- Sits round the LED in an underwater drone's headlamp and throws its light forward over a wide camera view of about 94°.
- Datum: the lamp's axis and the top of the LED's board.
- LED: 5 × 5 mm, 1.6 mm high, on the axis. It runs at up to 70 °C.
- Lamp housing: bore 17.4 mm across.
- Front glass: its inner face is 4.6 mm above the board. It rests on the housing's own shoulder, which takes the sea's pressure.
- Leads: 1 mm thick, soldered to the board 6 mm from the axis.
- Dry inside. No load but its own weight and knocks.
- Two in each drone, so 6,000 a year.

A ring has to fit into the gap of only 4.6 mm between board and glass without touching the LED or its leads. It is a plain round shape, so I turn it from 6061-T6, which 70 °C does not soften.

- **Outside:** 17.3 mm, which the housing's bore centres with 0.05 mm of play a side. The glass keeps the ring in place.
- **Hole:** 8 mm across. The LED's corners lie 3.5 mm from the axis, so they clear it by about 0.5 mm.
- **Cone:** from the LED's top it opens to 16.1 mm at the glass end, nearly the full bore, so it cuts off little of the LED's wide light. White paint scatters the light, which suits an even field better than a beam. How well the picture's corners are lit is to be tested.
- **Foot:** 10 mm across and 1.2 mm high. The soldered leads pass under the rim beside it.
- **Height:** 4.2 mm, which leaves 0.4 mm of play under the glass. At the full 4.6 mm, a board slightly too thick, or the glue under it, would lift the glass off its shoulder, and the sea would then press on the ring and the LED's board. A board 10% too thick takes 0.16 mm of the play, the glue about 0.1 mm and the turning about 0.1 mm, 0.36 mm in all. The ring can shift by what is left, but only away from the leads, and it weighs just 1.1 g.
- **Coat:** the foot stands across the tracks that run from the leads to the LED, and the rim clears a 1 mm lead by only 0.2 mm, so bare metal could short them. I have the ring anodised all over, then painted on the cone only, since paint on the outside would use up its 0.05 mm of play. The anodiser grips it by the 17.3 mm outside, where the small bare marks that this leaves touch neither tracks nor leads.

The model, in CadQuery:

```python
"""Reflector. Z is the lamp's axis, toward the glass; the top of the LED's board lies at Z = 149.1."""

import cadquery as cq

LIGHT_FACE = 158
BOARD_T = 1.6

LIGHT_GLASS_T = 3
LIGHT_BORE_D = 17.4
LIGHT_FLOOR = 147.5
LIGHT_WIRE = 0.8
LIGHT_RIM = 0.5
LIGHT_GLASS_Z = LIGHT_FACE - LIGHT_RIM - LIGHT_WIRE - LIGHT_GLASS_T
LED_TOP = LIGHT_FLOOR + BOARD_T
REFLECTOR_R, REFLECTOR_FOOT = LIGHT_BORE_D / 2 - 0.05, (5, 1.2)  # radius and height of the foot, round which the cores are soldered
REFLECTOR_TOP = LIGHT_GLASS_Z - 0.4  # play for the board, its glue and the turning, so that the glass stays on its shoulder
REFLECTOR_INSIDE = [(REFLECTOR_R - 0.6, REFLECTOR_TOP), (4, LED_TOP + 1.6), (4, LED_TOP)]  # only the cone is painted; the whole ring is anodised, to insulate it

r, low, (foot, high) = REFLECTOR_R, LED_TOP, REFLECTOR_FOOT
result = (
    cq.Workplane("XZ")
    .polyline([(foot, low), (foot, low + high), (r, low + high), (r, REFLECTOR_TOP), *REFLECTOR_INSIDE])
    .close()
    .revolve(360, (0, 0), (0, 1))
)
```
